The camera head of a rover's mast tilts ±40 degrees between two supports; this is the one without a motor. Take x along the tilt axis from the mast's middle, y to the rear and z up. The mast's bearing housing ends at x = 31, and a steady axle stub, 17.5 mm thick, stands out of it to x = 43 and turns with the head. The head's floor plate lies on top at z = 24 and reaches out to at least x = 65; 2.9 mm tapping screws, with 6.5 mm below the plate, come down through it at (56, -9) and (38, 17). The support carries half of a 0.7 kg head, about 3.5 N. The axle must line up with its bearing without strain. Four are needed a year.

The load is tiny and the number small, so I print the support in PA12, with no tool to pay for. It is a solid block of about 55 g, from x = 31.5 to 61, which leaves 0.5 mm to the bearing housing and puts both screws well inside.

Printed bores aren't accurate enough to line up a bearing. So the seat is 17.9 mm for the 17.5 mm stub, 12.5 mm deep, and the stub is bonded in after the bearing has set its position. The bond has over 600 mm² for a few newtons. The stub reaches only 11.5 mm in, which leaves 1 mm free behind it. In a seat of just 11.5 mm its end would meet the floor with no gap, and a print that is a few tenths out could push it against the bearing.

The lower end is round, 23 mm about the tilt axis, so it reaches no lower when the head tilts. Above that the sides go straight up to the floor plate. Two 2.3 mm pilot holes, 7.5 mm deep, take the screws. All outer edges but the top ones are rounded by 1 mm.

The model, in CadQuery:

```python
"""Idle cheek."""

import cadquery as cq

PILOT = {2.2: 1.7, 2.9: 2.3}  # for tapping screws in nylon
LEAD_IN = 0.5

MAST_TEE_LENGTH = 62
TILT_SHANK = (17.5, 12)
CHEEK_X = (31.5, 61)
CHEEK_R = 23
HEAD_Z = 24
HEAD_BASE_T = 3
CHEEK_SCREW_AT = [(56, -9), (38, 17)]
CHEEK_SCREW_D, CHEEK_SCREW_LENGTH = 2.9, 9.5

PRINT_PLAY = 0.2
SHANK_ROOM = 1  # free behind the stub, so that no error of the print pushes it against its bearing

inner_face = cq.Workplane("YZ", origin=(CHEEK_X[0], 0, 0))
head_face = cq.Workplane("XY", origin=(0, 0, HEAD_Z))

side = (
    inner_face
    .moveTo(-CHEEK_R, 0)
    .threePointArc((0, -CHEEK_R), (CHEEK_R, 0))
    .lineTo(CHEEK_R, HEAD_Z)
    .lineTo(-CHEEK_R, HEAD_Z)
    .close()
    .extrude(CHEEK_X[1] - CHEEK_X[0])
    .faces("<X or >X")
    .edges("not >Z")
    .fillet(1)
)

# Pilot holes for the cheek screws
side = (
    side.copyWorkplane(head_face)
    .pushPoints(CHEEK_SCREW_AT)
    .hole(PILOT[CHEEK_SCREW_D], CHEEK_SCREW_LENGTH - HEAD_BASE_T + 1)
)

# A bore with a flat floor and a lead-in
side = (
    side.copyWorkplane(inner_face)
    .circle(TILT_SHANK[0] / 2 + PRINT_PLAY)
    .cutBlind(MAST_TEE_LENGTH / 2 + TILT_SHANK[1] + SHANK_ROOM - CHEEK_X[0])
    .faces("<X")
    .edges("%CIRCLE")
    .edges(cq.selectors.RadiusNthSelector(0))
    .chamfer(LEAD_IN)
)

result = side
```
